- Swings on a delta robot's shoulder and drives a pair of rods. Light and stiff: it starts and stops twice a second or more.
- Datum: the shoulder's axis and the output shaft's end face.
- Shaft: pilot 11.96 mm across, 4 mm long; on a 20 mm circle a 3 mm pin at 0° and five M3 threads, 7.5 mm deep, at 60 to 300°.
- Two ball studs 120 mm from the axis, pointing apart along it, balls 50 mm apart. Their midpoint lies 6 mm outside the shaft's face. Each stud seats 14 mm behind its ball and has an M4 thread 8 mm long.
- Rubber buffers, 16 mm across, centred 29 mm from the axis: the flanks must touch when the arm points 39° away from one.
- On one arm of the three, a 4 mm tube and a 3 mm lead are tied along the upper edge.
- Torque 9 N m at peak; the rods may then also pull with 86 N along the shoulder's axis.
- 360 a year.

Low inertia asks for 7075, pocketed from both sides. The arm is 12 mm thick, so its mid-plane falls on the balls' midpoint. It tapers from a 36 mm hub to an 11 mm tip. The pockets leave a 3 mm web and flanges about 3 mm thick. At the pocket's root the peak moment is 75 x 98 = 7,350 N mm on about 590 mm³, or 12 MPa. The sideways pull adds 86 x 98 = 8,430 N mm on about 150 mm³, or 56 MPa.

The tip is 50 - 2 x 14 = 22 mm long along the axis, tapped M4 right through, so both studs share one thread and one line. Pilot and thread are cut in one set-up, which fixes the 120 mm.

Five M3 screws sit in 6 mm deep counterbores, and the reamed pin hole sets the angle. The buffers settle the flanks: 29 sin 39° - 8 leaves a half width of about 10 mm there. Two 3 mm holes in the web let cable ties pass round the upper flange.

The part in CadQuery (millimetres):

```python
"""Upper arm. The shoulder's axis is z, and x runs along the arm to the balls. z = 0 is the arm's mid-plane: the shaft's end face
lies at z = 6. The arm's upper edge is on the -y side."""

import cadquery as cq

CLEARANCE = {3: 3.4}
COUNTERBORE = {3: 6.5}

ARM_L = 120
ROD_SPACING = 50
STUD_M = 4
STUD_REACH = 14
FORK_W = ROD_SPACING - 2 * STUD_REACH
ARM_T, ARM_HUB_D, ARM_ROOT_W, ARM_TIP_W, ARM_WEB = 12, 36, 20, 11, 3
ARM_PILOT_D = 12
ARM_CIRCLE = 20
ARM_POCKET = [(22, -7), (104, -3), (104, 3), (22, 7)]
ARM_POCKET_R = 2.6
ARM_TAPER, ARM_TIE_DROP = (ARM_ROOT_W + 2 - ARM_TIP_W) / 2 / ARM_L, 6
ARM_TIES = [(x, -ARM_TIP_W / 2 - (ARM_L - x) * ARM_TAPER) for x in (55, 95)]  # on the upper edge, each through a hole in the web

beam = (
    cq.Workplane("XY")
    .polyline([(0, -ARM_ROOT_W / 2 - 1), (ARM_L, -ARM_TIP_W / 2), (ARM_L, ARM_TIP_W / 2), (0, ARM_ROOT_W / 2 + 1)])
    .close()
    .extrude(ARM_T / 2, both=True)
)
fork = cq.Workplane("XY").center(ARM_L, 0).circle(ARM_TIP_W / 2).extrude(FORK_W / 2, both=True)
pocket = (
    cq.Workplane("XY", origin=(0, 0, ARM_WEB / 2))
    .polyline(ARM_POCKET)
    .close()
    .extrude((ARM_T - ARM_WEB) / 2)
    .edges("|Z")
    .fillet(ARM_POCKET_R)
)

arm = (
    cq.Workplane("XY")
    .circle(ARM_HUB_D / 2)
    .extrude(ARM_T / 2, both=True)
    .union(beam)
    .edges("|Z")
    .edges(cq.selectors.BoxSelector((1, -ARM_HUB_D, -ARM_T), (ARM_HUB_D, ARM_HUB_D, ARM_T)))
    .fillet(12)
    .union(fork)
    .cut(pocket)
    .cut(pocket.mirror("XY"))
)

# screws, counterbored from below
below = cq.Workplane(cq.Plane(origin=(0, 0, -ARM_T / 2), xDir=(1, 0, 0), normal=(0, 0, -1)))
arm = (
    arm.copyWorkplane(below)
    .polarArray(ARM_CIRCLE / 2, 60, 240, 5)
    .cboreHole(CLEARANCE[3], COUNTERBORE[3], 6, ARM_T)
)

# dowel and ties, pilot, studs
above = cq.Workplane("XY", origin=(0, 0, FORK_W / 2))
arm = (
    arm.copyWorkplane(above)
    .pushPoints([(ARM_CIRCLE / 2, 0)] + [(x, y + ARM_TIE_DROP) for x, y in ARM_TIES])
    .hole(3)
    .copyWorkplane(above)
    .pushPoints([(0, 0)])
    .hole(ARM_PILOT_D)
    .copyWorkplane(above)
    .pushPoints([(ARM_L, 0)])
    .hole(STUD_M)
)

result = arm
```
